- The soft layer between a stiff nylon ring and the first segment of an index finger.
- The ring's bore is 24 mm. Its band is 10 mm wide at the finger's back and narrows evenly to 4.4 mm beneath.
- On the thumb side the ring is split by 7 mm, centred 1 mm above its axis; a screw can close the split to fit the finger.
- Fingers measure 17 to 21 mm, usually 20.
- It must keep the ring from sliding or turning while tendons pull sideways on it with up to 16 N.
- It stays in the ring when this is taken off. Ten a year, worn on bare skin for an hour or more.

Foam grips by being squeezed, so I set its thickness from the usual finger. Between a 24 mm bore and a 20 mm finger there are 2 mm, and a 3 mm sheet is pressed to two thirds there. Free, it leaves a hole of 18 mm. A 17 mm finger is reached by closing the ring, and a 21 mm one squeezes the foam to half.

It covers 315° of the bore. Each end stops about 1 mm short of the split, so that the foam isn't caught when the ring closes. Its edges follow the band's taper, so none of it stands out into the finger's crease.

The strip is laser cut flat from sheet, rolled warm over a rod so that it keeps the curve, and glued in.

The part in build123d (millimetres):

```python
"""Liner A."""

import math
from build123d import *

RING_WALL, RING_TOP_W, RING_BOTTOM_W = 1.8, 10.5, 4
RING_A = dict(bore=24, upper_eye=22, lower_eye=15.5, screw=16, split=1, neck=5.6)
LINER_A_T = 3
LINER_SWEEP = 315
GLUE_T = 0.02


def taper(bore):
    """The ring seen from the side, with its lower lug."""
    outer = bore / 2 + RING_WALL
    with BuildSketch(mode=Mode.PRIVATE) as outline:
        Polygon((RING_TOP_W / 2, outer), (-RING_TOP_W / 2, outer), (-RING_BOTTOM_W / 2, -outer), (-RING_BOTTOM_W / 2, -bore),
                (RING_BOTTOM_W / 2, -bore), (RING_BOTTOM_W / 2, -outer), align=None)
    return outline.sketch


def rolled_strip(bore, thickness, start, sweep):
    """The section of foam that lines a bore over that angle."""
    with BuildSketch(mode=Mode.PRIVATE) as section:
        with BuildLine():
            outside, inside = (CenterArc((0, 0), bore / 2 - GLUE_T - depth, start, sweep) for depth in (0, thickness))
            for end in (0, 1):
                Line(outside @ end, inside @ end)
        make_face()
    return section.sketch


def liner_start(size):
    """The liner's ends lie on either side of the ring's split."""
    return math.degrees(math.asin(2 * size["split"] / size["bore"])) + (360 - LINER_SWEEP) / 2


size = RING_A
thickness = LINER_A_T

with BuildPart() as strip:
    with BuildSketch(Plane.XZ):
        add(rolled_strip(size["bore"], thickness, liner_start(size), LINER_SWEEP))
    extrude(amount=RING_TOP_W, both=True)
    with BuildSketch(Plane.YZ):
        add(taper(size["bore"]))
    extrude(amount=size["bore"], both=True, mode=Mode.INTERSECT)

result = strip.part
```
